Inside the drive end of a linear axis, a bearing of 14 mm outside diameter must be clamped in its housing, and the same piece has to carry the carriage's end stop.

What it meets, from the bearing's rear face backward:
- The outer ring offers a flat from 11.8 to 13.6 mm across. The inner ring, 7.8 mm across, turns and must stay free.
- The housing is threaded M15 x 0.75 and ends 5 mm behind the bearing; nothing may stand out there but the stop.
- An 8 mm drive screw runs through the middle.
- The stop is a soft ring 15 mm across, seated at 5 mm. Its spigot is 11.2 mm across and 2.5 mm long, with an 11.8 mm barb starting 1.5 mm from the seat. It must snap in without tools.

The clamp holds 40 N of thrust at 4,500 rpm. A crash pushes on the stop with about 1 kN, toward the bearing. 6,000 are needed a year.

A threaded ring does both jobs within the 5 mm. Its nose, 13.6 mm across with an 11 mm bore, presses only on the outer ring's flat and stays well clear of the inner ring. A crash load pushes it harder onto the bearing, so the thread has to hold no more than the clamping force and the 40 N of thrust.

The 11 mm bore also takes the stop's spigot. Behind a lip 1.2 mm thick it opens to 12.1 mm, where the barb spreads. Between that groove and the thread's root only about 1 mm of wall is left, which is why the ring is steel and not aluminium.

It is turned from free-cutting bar, since groove, bore and fine thread are all lathe work, and then blackened. A slot 2 mm wide and 1.4 mm deep across the rear face takes a fork key. The stop covers it afterwards, so nothing stands out.

The model, in CadQuery:

```python
"""Bearing retainer. A threaded ring; its slotted face lies on z = 0, its nose bears on the bearing's outer ring."""

import cadquery as cq

MOUTH_D, MOUTH_L, MOUTH_LIP, MOUTH_GROOVE_D = 11, 3, 1.2, 12.1  # seat of a buffer, whose barb catches behind the lip
RETAINER_D = 15
RETAINER_L = 5
RETAINER_LEAD = 0.5
RETAINER_NOSE_D, RETAINER_NOSE_L = 13.6, 1
RETAINER_SLOT_W, RETAINER_SLOT_DEEP = 2, 1.4

nose = cq.Workplane("XY").circle(RETAINER_NOSE_D / 2).extrude(-RETAINER_L)
mouth = cq.Workplane("XY").circle(MOUTH_D / 2).extrude(-RETAINER_L)
groove = (
    cq.Workplane("XY")
    .workplane(offset=-MOUTH_LIP)
    .circle(MOUTH_GROOVE_D / 2)
    .extrude(-(MOUTH_L - MOUTH_LIP))
)
slot = cq.Workplane("XY").rect(2 * RETAINER_D, RETAINER_SLOT_W).extrude(-RETAINER_SLOT_DEEP)

ring = (
    cq.Workplane("XY")
    .circle(RETAINER_D / 2)
    .extrude(-(RETAINER_L - RETAINER_NOSE_L))
    .edges("%CIRCLE")
    .chamfer(RETAINER_LEAD)
    .union(nose)
    .cut(mouth)
    .cut(groove)
    .cut(slot)
)

result = ring
```
